- Cover for the rear opening of a painting robot's elbow. A motor and its leads are reached through it.
- The seat is a flat machined face, 236 mm long and 168 mm wide, with 34 mm corners. It slopes at 45°.
- Datum: middle of the face's lower edge, u up the slope, v across. M4 threads, 9.5 mm deep, at u = 58 and 176, v = ±75.
- Leave at least 30 mm above the face for slack in the leads.
- The upper arm swings past on one side, so stay within 95 mm of the middle.
- No load but knocks and handling.
- Paint mist, wiped down often; IP40.
- Comes off for service with a hex key.
- 1,000 a year.

A light, wipeable shell at 1,000 a year pays for a mould, so the hood is black ABS with a 3 mm wall. Wipe it with water and mild soap only: acetone and many paint thinners craze ABS and can crack it at the screws. Soap lifts only fresh water-based mist. Where the paint takes thinner to remove, the bare hood misses the wipe-down, and the arm must wear a close-fitting throw-away cover, changed when it is coated.

Its foot is 231 × 164 mm, about 2 mm inside the edge of the face, so small casting errors don't leave an overhang. It rises 48 mm to a crown of 124 × 96 mm, which gives 45 mm inside. The sides lean in strongly and leave the mould easily. A 12 mm radius round the crown sheds paint and wipes clean. At the rim, a 1.5 mm upright band takes the gate.

The screws stand near the edge, under the sloping sides. Each has an upright pocket, 8.6 mm wide at its floor, so the head and key go in square to the face. The head bears on 4 mm of plastic, which leaves 8 mm of an M4 × 12 in the elbow. The pocket walls are about 2.2 mm, thinner than the shell, to limit sink marks.

At 82 mm half width, the hood stays 13 mm inside the swing limit.

The part in CadQuery (millimetres):

```python
"""Elbow hood."""

from math import hypot, radians, tan
import cadquery as cq

DRAFT = tan(radians(1.5))
CLEAR = {3: 3.4, 4: 4.5, 5: 5.5, 6: 6.6, 8: 9, 10: 11, 12: 13.5, 14: 15.5, 16: 18}


def oblong(x0, x1, half, r, z=0):
    """A rounded rectangle from x0 to x1, half its width to either side of the x axis."""
    return (
        cq.Workplane("XY", origin=(0, 0, z))
        .moveTo(x0 + r, -half)
        .lineTo(x1 - r, -half)
        .tangentArcPoint((r, r))
        .lineTo(x1, half - r)
        .tangentArcPoint((-r, r))
        .lineTo(x0 + r, half)
        .tangentArcPoint((-r, -r))
        .lineTo(x0, r - half)
        .tangentArcPoint((r, -r))
        .close()
        .val()
    )


def turned(points):
    """The body of revolution of corners (r, height) about the z axis."""
    return cq.Workplane("XZ").polyline(points).close().revolve(360, (0, 0), (0, 1))


ELBOW_ROWS = [(127, 90, 127, 210, 60, 58), (104, 70, 106, 217, 67, 62), (74, 32, 84, 224, 76, 62), (16, 12, 60, 230, 83, 56),
              (-50, 20, 38, 233, 86, 47), (-110, 42, 21, 234, 86, 39), (-156, 66, 10, 234, 84, 34)]
_bx, _bz, _tx, _tz = ELBOW_ROWS[-1][:4]
NAPE_L = hypot(_tz - _bz, _tx - _bx)
HOOD3_SCREWS = [(u, v) for u in (58, 176) for v in (-75, 75)]
COVER_WALL, COVER_SEAT, SCREW_POCKET = 3, 4, 8.6
COVER_LAND = 1.5  # an upright band at the rim takes the gate
# foot and crown are oblongs: x0, x1, half width, corner radius
HOOD3_FOOT = (2, NAPE_L - 3, 82, 33)
HOOD3_CROWN = (48, 172, 48, 21)
HOOD3_HEIGHT, HOOD3_EDGE = 48, 12


def cover_body(wall=0):
    """The cover's outer body, or with a wall the room inside it."""
    top, rise = HOOD3_HEIGHT - wall, HOOD3_HEIGHT - COVER_LAND
    leans = [abs(a - b) for a, b in zip(HOOD3_FOOT, HOOD3_CROWN)]
    x0, x1, half, r = HOOD3_FOOT
    rings = []
    for h in (0, COVER_LAND, top):
        t = max(h - COVER_LAND, 0) / rise
        draft = min(h, COVER_LAND) * DRAFT / 2
        rear, front, across, corner = (lean * t + wall * hypot(1, lean / rise) + draft for lean in leans)
        rings.append(oblong(x0 + rear, x1 - front, half - across, r - corner, h))
    body = cq.Workplane(obj=cq.Solid.makeLoft(rings, True))
    return body.faces(">Z").edges().fillet(HOOD3_EDGE - wall)


def cover_outside():
    r, top = SCREW_POCKET / 2, HOOD3_HEIGHT + 1
    pocket = turned([(0, -1), (CLEAR[4] / 2, -1), (CLEAR[4] / 2 + 0.05, COVER_SEAT), (r, COVER_SEAT), (r + top * DRAFT / 2, top), (0, top)])
    body = cover_body()
    for x, y in HOOD3_SCREWS:
        body = body.cut(pocket.translate((x, y, 0)))
    return body


def cover_room():
    r, top = SCREW_POCKET / 2 + 2.2, HOOD3_HEIGHT + 1
    post = turned([(0, -1), (r, -1), (r + top * DRAFT / 2, top), (0, top)])
    room = cover_body(COVER_WALL)
    for x, y in HOOD3_SCREWS:
        room = room.cut(post.translate((x, y, 0)))
    return room


result = cover_outside().cut(cover_room())
```
